Background: a draw nut pulls a chuck's plunger backward. This ring closes the plunger's rear end, so that the nut can turn but not leave. Depths are behind the plunger's rear face.

- The nut is 68 mm in diameter. Its 74 mm collar presses on the ring with 34.3 kN.
- The plunger slides in a 116 mm bore. It is solid between four jaw grooves at 90° and can take threads 14 mm deep there.
- With the chuck open, four jaw hooks, 32 mm wide, reach 8 mm deep from 40 mm radius outward.
- A fixed plate lies 28 mm deep. The ring must meet it after 16 mm of travel.
- The nut has dimples 6 mm deep. The ring houses a 5 mm ball, a spring 4.7 mm in diameter and an M6 x 6 set screw.
- Yearly need: 1,200.

All the pull passes through this ring, so it is 42CrMo4, turned from hollow bar and toughened, with its seat ground. The plate at 28 mm and the 16 mm travel fix its thickness at 12 mm.

The bore is 68.3 mm, which leaves the nut's collar a bearing edge. The outside is 114 mm, 1 mm clear of the body's bore all round.

Four notches, 34 mm wide and 8.5 mm deep, start 38 mm from the axis. They clear the hook ends by 0.5 mm in depth and leave a 3.5 mm floor.

Eight M8 screws stand in pairs between the notches, on 97 mm. Each takes 34,300 / 8 = 4.3 kN, or 117 MPa on its 36.6 mm² thread section, before prying by the collar inside their circle. Their heads are sunk 8.2 mm, so the flat rear face can act as the stop. A radial hole in the middle of one solid sector holds the ball and spring, and the set screw closes it.

The part in CadQuery (millimetres):

```python
"""Retaining ring."""

import math

import cadquery as cq

JAWS = 4
BETWEEN = 180 / JAWS  # degrees from a jaw to the holes between the jaws
EDGE = 0.5
NUT_D = 68
NUT_PLAY = 0.3
RING_D, RING_T, NOTCH_W, NOTCH_AT, NOTCH_R, NOTCH_DEEP = 114, 12, 34, 38, 4.5, 8.5
RING_PCD = 97
RING_HOLE, RING_CBORE, RING_SEAT = 8.5, 13.5, 8.2
RING_SPREAD = 13.5  # degrees from the middle of a sector to its two screws
RING_ANGLES = [BETWEEN * (2 * i + 1) + side * RING_SPREAD for i in range(JAWS) for side in (-1, 1)]
DETENT_HOLE = 5.1
DETENT_M = 6
DETENT_DEEP = 10
DETENT_Z = -RING_T / 2

ring = (
    cq.Workplane("XY")
    .circle(RING_D / 2)
    .circle((NUT_D + NUT_PLAY) / 2)
    .extrude(-RING_T)
    .edges("%CIRCLE")
    .chamfer(EDGE)
)

# notches that clear the hooks' ends
notches = (
    cq.Workplane("XY")
    .polarArray(NOTCH_AT + NOTCH_W / 2, 0, 360, JAWS)
    .rect(NOTCH_W, NOTCH_W)
    .extrude(-NOTCH_DEEP)
    .edges("|Z")
    .fillet(NOTCH_R)
)
ring = ring.cut(notches)

screws = [
    (RING_PCD / 2 * math.cos(math.radians(a)), RING_PCD / 2 * math.sin(math.radians(a)))
    for a in RING_ANGLES
]
ring = (
    ring.faces("<Z")
    .workplane(origin=(0, 0, -RING_T))
    .pushPoints(screws)
    .cboreHole(RING_HOLE, RING_CBORE, RING_SEAT)
)

detent = (
    cq.Workplane("YZ", origin=(0, 0, DETENT_Z))
    .circle(DETENT_HOLE / 2)
    .extrude(RING_D / 2)
    .faces(">X")
    .workplane()
    .circle(DETENT_M / 2)
    .extrude(-DETENT_DEEP)
    .rotate((0, 0, 0), (0, 0, 1), BETWEEN)
)
result = ring.cut(detent)
```
